- Underside of a drone's left outer wing panel; tubes inside carry the main bending.
- Datum: root leading edge; x outboard, y aft. Panel 1,402.5 long, chord 510 at the root and 362 at the tip, leading edge straight.
- Profile under the chord plane: 4% of chord deep at a quarter chord, 2.4% at 66%, then straight to the trailing edge.
- Ribs at x = 4, 325, 610, 890 and 1,140, with light stringers between; the tip's spigot laps the last 12 mm.
- Aileron hinge line: from y = 414.5 at the root, running 6° forward. The aileron is 900 long, its middle 795 along that line, with a nose of 14.3 radius.
- Its servo, 55 long over the ears, 20 thick and 36 deep, sits on a rib face 783 along the line, 73 to 128 ahead of it. It must be drawn off outboard, then out downward. A flush lid closes the opening, screwed to two tabs, 12 wide, that are bonded under this skin and reach 10 into the opening, one from its front edge and one from its outboard edge.
- Lift stretches this side; 3 g, 140 km/h, strong sun. 60 a year.

In flight the wing bends up, so this skin is mostly in tension and need not resist buckling as the top one must. That lets me go down to 0.95 mm. Polycarbonate, vacuum-formed in a hollow mould, gives a smooth outside at 60 a year without hand lay-up. The profile is shallow and open, so it releases freely, and white paint keeps the sun's heat down. Polycarbonate still grows three times as much as the aluminium tubes: 25 K above the temperature at which it was bonded, this skin is 1.5 mm too long for them and buckles. So it is bonded at 45 °C, and stays taut in the sun.

Forming can't thin the wall to an edge, but the trailing edge is drawn sharp. So the last 13.6 mm are sanded on the inside, from full thickness down to nothing, and the edge is blunted to 0.5 mm once both skins are bonded.

Two openings are routed after forming, before the skins are bonded. The aileron's is 906 mm long, 3 mm more than the aileron at each end, and the skin stops 6.9 mm ahead of the hinge so that it laps the aileron's round nose. The servo's window is 63 x 73 mm and starts 1 mm outboard of the rib's face. The servo slides off its rib into that width and drops out. The window leaves 13.5 mm ahead of its ears and 4.5 behind them; the lid's front tab takes 10 of the 13.5, so 3.5 mm is free there. Corners are rounded, 3.1 mm at the aileron and 4 at the window, so that cracks don't start there.

The model, in CadQuery:

```python
"""Left wing lower skin."""

import math
import cadquery as cq

SPAN = 5000
SEAM = 0.09
LIGHT_WALL = 0.95  # the wing's lower skins, which lift stretches, and the stabiliser's
ROUTED = 3.1  # inside corners of routed openings
CHORD = 510
TIP_CHORD = 362
TIP_CAP = 120
LOWER_FOIL = [(0, 0), (0, 0.035), (0.12, 0.05), (0.42, 0.0406), (0.66, 0.0238)]
BOOM_X, BOOM_HALF = 930, 46
OUTER_X = BOOM_X + BOOM_HALF + 1.5
OUTER_SPAN = SPAN / 2 - TIP_CAP - OUTER_X
UPPER_END = (0.66, 0.0799)  # where the upper foil runs on straight
AILERON_CHORD = 95
AILERON_AT = 795
AILERON_LENGTH = 900
FLAP_GAP = 3
HORN = 6
ARM_X = 13
HORN_X = ARM_X + 2 - HORN / 2
SERVO_WINDOW = (63, 73)
SERVO_WINDOW_AT = (32.5, -104.5)


def foil_points(controls):
    points = []
    for k in range(17):
        t = k / 16
        weights = [math.comb(4, i) * t ** i * (1 - t) ** (4 - i) for i in range(5)]
        points.append([sum(w * c[axis] for w, c in zip(weights, controls)) for axis in (0, 1)])
    u, h = controls[-1]
    count = round((1 - u) / (u - points[-2][0]))
    return points + [[u + (1 - u) * k / count, h * (1 - k / count)] for k in range(1, count + 1)]


def ring(x, chord):
    return [cq.Vector(x, chord * u, -(SEAM + chord * h)) for u, h in foil_points(LOWER_FOIL)]


root, tip = ring(0, CHORD), ring(OUTER_SPAN, TIP_CHORD)
last = len(root) - 1
knots = list(range(len(root)))


def inset(x, depth):
    """The section at x of the surface that lies depth inside the skin."""
    points = []
    for j, (p, q) in enumerate(zip(root, tip)):
        along = q - p
        normal = (root[min(j + 1, last)] - root[max(j - 1, 0)]).cross(along).normalized()
        moved = p - normal * depth
        moved = moved + along * ((x - moved.x) / along.x)
        points.append((moved.y, moved.z))
    return points


# A formed half shell, open toward the top
body = (
    cq.Workplane("YZ")
    .spline([(p.y, p.z) for p in root], parameters=knots)
    .close()
    .workplane(offset=OUTER_SPAN)
    .spline([(p.y, p.z) for p in tip], parameters=knots)
    .close()
    .loft(ruled=True)
)

past, skirt = 2, 5
near, far = inset(-past, LIGHT_WALL), inset(OUTER_SPAN + past, LIGHT_WALL)
room = (
    cq.Workplane("YZ", origin=(-past, 0, 0))
    .spline(near, parameters=knots)
    .lineTo(near[-1][0], near[-1][1] + skirt)
    .lineTo(near[0][0], near[0][1] + skirt)
    .close()
    .workplane(offset=OUTER_SPAN + 2 * past)
    .spline(far, parameters=knots)
    .lineTo(far[-1][0], far[-1][1] + skirt)
    .lineTo(far[0][0], far[0][1] + skirt)
    .close()
    .loft(ruled=True)
)
skin = body.cut(room)

# The aileron's hinge line
rake = math.atan2(TIP_CHORD - CHORD, OUTER_SPAN)  # of the trailing edge and the hinge
upper, lower = (math.atan(h / (1 - u) / math.cos(rake)) for u, h in (UPPER_END, LOWER_FOIL[-1]))
hinge_z = AILERON_CHORD * math.tan((upper - lower) / 2)
nose = math.hypot(AILERON_CHORD, hinge_z) * math.sin((upper + lower) / 2) + SEAM  # radius of the flap's nose
lip = 4 + nose / 5  # the skins end this far ahead of the hinge
hinge = cq.Plane(
    origin=(0, CHORD - AILERON_CHORD / math.cos(rake), 0),
    xDir=(math.cos(rake), math.sin(rake), 0),
    normal=(0, 0, 1),
)

# What is cut from the skin behind its lip
cove = (
    cq.Workplane(hinge)
    .center(AILERON_AT, 70 - lip)
    .rect(AILERON_LENGTH + 2 * FLAP_GAP, 140)
    .extrude(-80)
    .edges("|Z")
    .fillet(ROUTED)
)

servo_window = (
    cq.Workplane(hinge)
    .center(AILERON_AT - HORN_X + SERVO_WINDOW_AT[0], SERVO_WINDOW_AT[1])
    .rect(*SERVO_WINDOW)
    .extrude(-80)
    .edges("|Z")
    .fillet(4)
)

result = skin.cut(cove).cut(servo_window)
```
